Stacked 20 mm long, these sheets form the rotor core of a two-pole motor that turns at up to 5,000 rpm inside magnets of 19.0 mm bore. The core is pressed on a shaft knurl of 3.15 mm, in magnetic 420 stainless steel, and carries seven coils that each span three teeth, so that every slot takes a 0.19 mm film lining and 240 wires of 0.18 mm, which are laid in through the slot's mouth. The busiest tooth carries an estimated 0.066 mWb, and a whole pole 0.165 mWb; 39 of these sheets and one end sheet make a core, which comes to 11.7 million a year.

The flux alternates at 83 Hz at 5,000 rpm, slow enough for common 0.5 mm electrical steel. At millions of sheets, a progressive die that also stacks them is the obvious way.

Copper and iron compete for the same circle. Teeth of 2.1 mm carry 0.066 mWb / (2.1 x 20 mm²) = 1.6 T. The 240 wires take 6.1 mm² of each slot, a little over half of the lined room. Slot roots of 0.8 mm radius leave 1.9 mm of iron round the bore. Alone, that iron would have to carry a pole's flux at 0.165 mWb / (2 x 1.9 x 20 mm²) = 2.2 T, which is past saturation. So the shaft must stay magnetic and share it: over both, the mean is 0.165 mWb / (6.9 x 20 mm²) = 1.2 T.

The sheet is 18.2 mm across, for a 0.4 mm air gap. The slot's mouth is 1.3 mm wide, seven times the wire.

A 1 mm peg, half-sheared by 0.25 mm in each tooth, presses into the pit of the next sheet, so the core leaves the die in one piece. The 3.1 mm bore is 0.05 mm under the knurl and grips it.

The part in FreeCAD (millimetres):

```python
"""Lamination."""

import math
import FreeCAD as App
import Part
from FreeCAD import Vector

TIGHT = 0.02  # the peg is so much wider than the pit that it presses into
STACK_BORE = 3.1
SLOTS = 7
PITCH = 360 / SLOTS
SHEET_T = 0.5
STACK_R = 9.1
TOOTH_W, TOOTH_NECK, SLOT_MOUTH, SLOT_ROOT, SLOT_CORNER = 2.1, 7.7, 1.3, 0.8, 0.6
LOCK_R, LOCK_D, LOCK_H = 8.05, 1, 0.25  # a peg in each tooth locks into the pit of the next sheet
Z = Vector(0, 0, 1)


def polar(r, angle):
    return r * math.cos(math.radians(angle)), r * math.sin(math.radians(angle))


def over_teeth(r):
    return [polar(r, 90 + (k + 0.5) * PITCH) for k in range(SLOTS)]


def both_sides(half):
    """An outline that is symmetric about its second axis, from the corners of one half."""
    return [*half, *((-c[0], *c[1:]) for c in reversed(half) if c[0])]


def outline(corners):
    """A face through corners (u, v) or (u, v, radius)."""
    points = [Vector(c[0], c[1], 0) for c in corners]
    bends = []  # start, middle and end of each corner's arc, or just the sharp corner
    for i, corner in enumerate(corners):
        p = points[i]
        if len(corner) < 3:
            bends.append([p])
            continue
        radius = corner[2]
        before = (points[i - 1] - p).normalize()
        after = (points[(i + 1) % len(points)] - p).normalize()
        half = before.getAngle(after) / 2
        start = p + before * (radius / math.tan(half))
        middle = p + (before + after).normalize() * (radius / math.sin(half) - radius)
        end = p + after * (radius / math.tan(half))
        bends.append([start, middle, end])
    edges = []
    for i, bend in enumerate(bends):
        edges.append(Part.LineSegment(bends[i - 1][-1], bend[0]).toShape())
        if len(bend) == 3:
            edges.append(Part.Arc(*bend).toShape())
    return Part.Face(Part.Wire(edges))


def by_tooth(along, off):
    """A point in the slot on +y, measured along the tooth beside it and off that tooth's middle."""
    s, c = math.sin(math.radians(PITCH / 2)), math.cos(math.radians(PITCH / 2))
    return along * s - off * c, along * c + off * s


def slot_wall():
    """Root and corner of the slot on +y."""
    off = TOOTH_W / 2
    return [(0, off / math.sin(math.radians(PITCH / 2)), SLOT_ROOT), (*by_tooth(TOOTH_NECK, off), SLOT_CORNER)]


def slot_lip(mouth):
    """Where the underside of the tooth's head reaches a mouth of this width."""
    half = math.radians(PITCH / 2)
    return mouth / 2, (TOOTH_NECK - mouth / 2 * math.sin(half)) / math.cos(half)


def slot_corners(mouth=SLOT_MOUTH):
    return both_sides([*slot_wall(), (*slot_lip(mouth), 0.25), (mouth / 2, STACK_R + 0.4)])


# the seam of the rim lies in the slot on +y
sheet = Part.makeCylinder(STACK_R, SHEET_T).rotated(Vector(), Z, 90)
bore = Part.makeCylinder(STACK_BORE / 2, SHEET_T)
slot = outline(slot_corners()).extrude(Vector(0, 0, SHEET_T))
sheet = sheet.cut([bore] + [slot.rotated(Vector(), Z, k * PITCH) for k in range(SLOTS)])

pegs = [Part.makeCylinder((LOCK_D + TIGHT) / 2, LOCK_H, Vector(x, y, SHEET_T)) for x, y in over_teeth(LOCK_R)]
pits = [Part.makeCylinder(LOCK_D / 2, LOCK_H, Vector(x, y, 0)) for x, y in over_teeth(LOCK_R)]
sheet = sheet.fuse(pegs).removeSplitter().cut(pits)

result = sheet
Part.show(result)
```
